Ten conveyor rollers end in bought pillow blocks along each side frame. The frame's rail is an 80 x 160 x 4 tube, 1,996 long. The blocks need a firm seat on it.

Lengths are from the end where the glass leaves this section.
- Blocks: foot 140 x 38 x 15, two M10 bolts 105 apart in line with the rail. First block at 96, then every 200.
- Seat: 30 above the rail's top. The blocks' middle line is 18 outside the rail's.
- Brackets, 18 thick, join the outer side with their tops 2 below the seat: on the drive side 80 wide at 186, 586, 1,186 and 1,786 and one 40 wide at 362, on the other side 80 wide at 210, 810, 1,410 and 1,810.

Each block carries about 0.4 kN. The narrow bracket takes a chain pull of up to 6.4 kN and is propped from below. Two per machine, 24 a year.

The rail's 4 mm wall would hold fewer than three turns of an M10 thread, so the blocks need solid metal under them. A 40 x 30 bar of S235, sawn to 1,996 and welded along the rail, gives that and also sets the height.

The 40 width carries the 38 wide feet. The 30 height leaves 15 mm of thread for an M10 x 30 bolt through a 15 mm foot. It also gives the 18 mm brackets a full face to be welded to, 10 above the rail.

Twenty M10 holes go right through, in pairs 105 apart at 200 pitch. With all of them drilled in one bar, the rollers' spacing comes from the drilling and not from the welder. The first hole lies 43.5 from one end and the last 47.5 from the other.

The model, in FreeCAD:

```python
"""Infeed strip."""

import FreeCAD as App
import Part
from FreeCAD import Vector

UCP205 = dict(bolts=105, bolt=10)
ROLLER_PITCH = 200
STRIP = (40, 30)
SECTIONS = {
    "Infeed": dict(start=-4444, end=-6440, roller=-4540, rollers=10),
}


def roller_ys(section):
    return [section["roller"] - k * ROLLER_PITCH for k in range(section["rollers"])]


def section_length(section):
    return section["start"] - section["end"]


section = SECTIONS["Infeed"]

length, width = STRIP
strip = Part.makeBox(length, width, section_length(section), Vector(-length / 2, -width / 2, 0))
holes = [
    Part.makeCylinder(
        UCP205["bolt"] / 2,
        width + 2,
        Vector(0, -width / 2 - 1, section["start"] - y + s * UCP205["bolts"] / 2),
        Vector(0, 1, 0),
    )
    for y in roller_ys(section)
    for s in (-1, 1)
]

result = strip.cut(holes)
Part.show(result)
```
